- Each wing of a survey drone needs an upright rear wall between its skins, to carry shear and support the ribs that hold the aileron. Two per aircraft, 80 a year.
- Datum: y outboard from the centreline, x aft, z up.
- Forward face at x 39.5, against a 23 mm tube that runs out to y 420.
- Inboard it meets a root fitting at y 181; outboard, the wing tip's spigot at y 2068.
- The skins' inner faces are about 43 mm apart at the root and 17 mm at the tip, with a slight curve along the span.
- Five ribs cross it and run on aft. Inboard faces at y 599 and 645 (6 mm thick), and at 1245, 1598 and 1951 (4 mm thick). Each rib is slotted from below up to z 601.
- Foam lies behind it from y 181 to 599 and from 651 to 1245, and ahead of it from y 653 to 1500 and from 1602 to 1951. Elsewhere its faces have no foam.
- The wing is bonded together without a separate jig.

This is a long, flat, lightly loaded wall. At 4 mm thick and no more than 42 mm between its glued edges, it won't buckle even where it has no foam. I cut it by laser from 4 mm birch plywood, which bonds well and weighs little.

It runs in one piece from y 181 to y 2067.8, so that no splice falls between the ribs. Top and bottom edges are straight, tapering from about 42 mm to 16 mm. They are set to stay just inside the skins at the tightest station; glue fills the rest.

The ribs come slotted from below, so the web is slotted from above, down to the same z 601. The web keeps about half its depth at each crossing, rather more toward the tip, and the two lock square to each other without a jig. Slots are 0.1 mm wider than the rib: 6.1 mm at the two thick ones and 4.1 mm at the other three.

The model, in CadQuery:

```python
"""Rear web, drawn flat: X is the brief's y (outboard), Y its z (up), and Z runs aft from the forward face at x 39.5, as in the right wing."""

import math
from functools import cache
import cadquery as cq

GLUE = 0.2  # gap to the wing tip's spigot
PLAY = 0.1  # what a slot is wider than its rib, and the least gap under each skin
PLY = 6
RIB = 4
WING_ROOT, WING_END = (165, -245, 460, 0.13), (2080, -135, 245, 0.12)
WING_Z, CAMBER, WING_SKIN, EDGE = 593, 0.03, 1, 1.1  # the section
ROOT_Y = WING_ROOT[0]
END_Y = WING_END[0]
SPIGOT = 12
REAR_X = 28
REAR_SLEEVE = (23, 20.1)
REAR_WEB_X = REAR_X + REAR_SLEEVE[0] / 2
CRATE_Z = 601
BOOM_RIB_YS = (599, 645)
HINGE_RIB_YS = (1245, 1598, 1951)
BOOM_RIB = 6
TORQUE_ARM = 10


def steps(a, b, count):
    return [a + (b - a) * k / count for k in range(count + 1)]


def solve(function, low, high):
    """Where function changes its sign between low and high."""
    sign = function(low) > 0
    for _ in range(30):
        middle = (low + high) / 2
        low, high = (middle, high) if (function(middle) > 0) == sign else (low, middle)
    return (low + high) / 2


def foil(le, chord, thick, camber, u, depth=0.0):
    """x and height of a section of the NACA four-digit kind: u runs from -1 (trailing edge, below) by 0 (leading edge) to 1."""
    def at(u):
        s, r = u * u, abs(u)
        half = 5 * thick * chord * (0.2969 * r - 0.126 * s - 0.3516 * s ** 2 + 0.2843 * s ** 3 - 0.1036 * s ** 4) + EDGE * s
        return complex(le + chord * s, 4 * camber * chord * s * (1 - s) * (1.3 - 0.62 * s) + math.copysign(half, u))
    way = at(u + 1e-5) - at(u - 1e-5)
    return at(u) - 1j * way / abs(way) * depth


def wing_point(y, u, depth=0.0):
    f = (y - ROOT_Y) / (END_Y - ROOT_Y)
    p = foil(*WING_ROOT[1:], CAMBER, u, depth) * (1 - f) + foil(*WING_END[1:], CAMBER, u, depth) * f
    return cq.Vector(p.real, y, WING_Z + p.imag)


def wing_u(x, y, way, depth=0.0):
    return solve(lambda u: wing_point(y, u, depth).x - x, 0.1 * way, way)


def wing_z(x, y, way, depth=WING_SKIN + GLUE):
    """The height of the upper (way 1) or lower (-1) skin's inside."""
    return wing_point(y, wing_u(x, y, way, depth), depth).z


SPAR_YS = (ROOT_Y, END_Y - SPIGOT - GLUE)
WEB_Y = ROOT_Y + PLY + TORQUE_ARM


@cache
def straight_under(x0, x1, way):
    """The heights at both ends of a straight edge that stays inside the skin between x0 and x1."""
    heights = [min(way * wing_z(x, y, way, WING_SKIN + PLAY) for x in (x0, x1)) for y in steps(*SPAR_YS, 8)]
    sag = max(line - height for line, height in zip(steps(heights[0], heights[-1], 8), heights))
    return way * (heights[0] - sag), way * (heights[-1] - sag)


def spar_edge(y, way):
    """The upper or lower edge of a web."""
    z0, z1 = straight_under(REAR_WEB_X, REAR_WEB_X + RIB, way)
    return z0 + (z1 - z0) * (y - SPAR_YS[0]) / (SPAR_YS[1] - SPAR_YS[0])


span = (WEB_Y, SPAR_YS[1])
ribs = [(y, BOOM_RIB) for y in BOOM_RIB_YS] + [(y, RIB) for y in HINGE_RIB_YS]

side = (
    cq.Workplane("XY")
    .polyline([(y, spar_edge(y, way)) for y, way in ((span[0], -1), (span[1], -1), (span[1], 1), (span[0], 1))])
    .close()
    .extrude(RIB)
)
for y, thickness in ribs:
    slot = cq.Workplane("XY").center(y + thickness / 2, CRATE_Z + 25).rect(thickness + PLAY, 50).extrude(RIB)
    side = side.cut(slot)

result = side
```
